A camera drone stands on two legs, each made of two of these plates side by side with 50 mm between them, so 1,200 are needed a year. Taking the camera's roll axis as datum, x outward and z up, the plate bolts to the gimbal head with M3 screws at (77.5, 165), (104, 159) and (94, 134), under a plate at z 170, and holds an 8 mm skid tube at (189, -90). The camera and its hoop turn inside a radius of 151 mm and must stay clear; a hard landing pushes up with 54 N at the skid, the two plates must be tied to each other, and thin leads are to be tied along the leg.

The skid lies far outboard of the head, so the leg has to bow round the turning hoop. Its inner edge is an arc that stays at least 155 mm from the roll axis.

Bending grows toward the head, and so does the plate's width. Four ovals that grow with it remove weight. At the top one the moment is 54 x 63 = 3.4 N m. The strips beside the oval lie about 40 mm apart and carry 85 N each. The inner one, 3.8 mm wide at its narrowest, sees about 15 MPa.

That suits 1.5 mm 7075 sheet, laser-cut and anodised. The toe is a 13 mm round with 2.4 mm of metal about the skid.

Four further screw holes take spacers to the second plate, and three slots along the outer edge take glued cross webs. Four small holes near that edge are for cable ties.

The model, in CadQuery:

```python
"""Leg plate, drawn flat: the roll axis is at the origin, x points outward, the brief's z runs along y, and the thickness along z."""

import cadquery as cq

THIN_PLATE, PLATE, THICK_PLATE = 1.5, 2, 3
CORNER_R = 2
TAB_PLAY = (0.2, 0.4)
M3_CLEAR = 3.2
RAIL_X = 77.5
RAIL_DROP = 30
COLLAR_FOOT = (14, 13)
ISOLATOR_H = 7
ISOLATOR_FLANGE = 1
ISOLATOR_GAP = ISOLATOR_H + ISOLATOR_FLANGE
ROLL_DROP = 224
HEAD_TOP = ROLL_DROP - RAIL_DROP - COLLAR_FOOT[1] - ISOLATOR_GAP - THICK_PLATE
BAR = 10
SKID_X = 189
SKID_Z = -90
SKID_D = 8
FOOT_D = 13
LEG_OUTER = [(SKID_X + 6.2, SKID_Z - 2), (201, 50), (120, HEAD_TOP)]  # three points of each edge
LEG_INNER = [(SKID_X - FOOT_D / 2, SKID_Z), (160, 40), (68, 143)]
LEG_HOLES = [(189, 10, 20, 18, 98), (180, 46, 28, 18, 108), (157, 87, 32, 23, 122), (126, 121, 44, 29, 128)]  # x, z, length, width, slope
LEG_BOLTS, LEG_SPACERS = [(104, 159), (94, 134)], [(192, -54), (186, 26), (170, 67), (154, 110)]
LEG_RIBS = [(0.27, 16), (0.55, 8), (0.68, 8)]
RIB_TAB = 8
LEG_TIES = (0.24, 0.43, 0.615, 0.8)
LEG_TIE_INSET = 5


def mortise(tab, thickness, relief_r):
    """The slot for a tab that lies along x, with a relief across each corner."""
    long, wide, inset = tab + TAB_PLAY[0], thickness + TAB_PLAY[1], 1.3 * relief_r
    return (
        cq.Sketch()
        .rect(long, wide)
        .rarray(long - inset, wide - inset, 2, 2)
        .circle(relief_r)
        .reset()
        .clean()
    )


BAR_AT = (RAIL_X, HEAD_TOP - BAR / 2)


def on_leg_edge(share, out=0.0):
    """A place beside the leg's outer edge, its x pointing outward."""
    edge = cq.Edge.makeThreePointArc(*[cq.Vector(*point) for point in LEG_OUTER])
    way = (edge.positionAt(share) - edge.arcCenter()).normalized()
    return cq.Location(cq.Plane(edge.positionAt(share) + way * out, way, (0, 0, 1)))


RIB_PLACES = [on_leg_edge(share, -inset) * cq.Location((0, 0, 0), (0, 0, 1), 90) for share, inset in LEG_RIBS]
TIE_PLACES = [on_leg_edge(share, -LEG_TIE_INSET).toTuple()[0] for share in LEG_TIES]

plate = (
    cq.Workplane("XY")
    .moveTo(*LEG_OUTER[0])
    .threePointArc(LEG_OUTER[1], LEG_OUTER[2])
    .lineTo(LEG_INNER[2][0], HEAD_TOP)
    .lineTo(*LEG_INNER[2])
    .threePointArc(LEG_INNER[1], LEG_INNER[0])
    .threePointArc((SKID_X, SKID_Z - FOOT_D / 2), LEG_OUTER[0])
    .close()
    .extrude(THIN_PLATE)
    .edges("|Z")
    .filter(lambda edge: edge.Center().y > 0)
    .fillet(2 * CORNER_R)
)

for x, z, length, width, slope in LEG_HOLES:
    plate = plate.cut(cq.Workplane("XY").moveTo(x, z).slot2D(length, width, slope).extrude(THIN_PLATE))

skid_hole = cq.Workplane("XY").moveTo(SKID_X, SKID_Z).circle(SKID_D / 2 + 0.05).extrude(THIN_PLATE)
screw_holes = (
    cq.Workplane("XY")
    .pushPoints([BAR_AT, *LEG_BOLTS, *LEG_SPACERS, *TIE_PLACES])
    .circle(M3_CLEAR / 2)
    .extrude(THIN_PLATE)
)
rib_slot = mortise(RIB_TAB, PLATE, THIN_PLATE / 2)
rib_slots = cq.Workplane("XY").placeSketch(*[rib_slot.moved(place) for place in RIB_PLACES]).extrude(THIN_PLATE)

result = plate.cut(skid_hole).cut(screw_holes).cut(rib_slots)
```
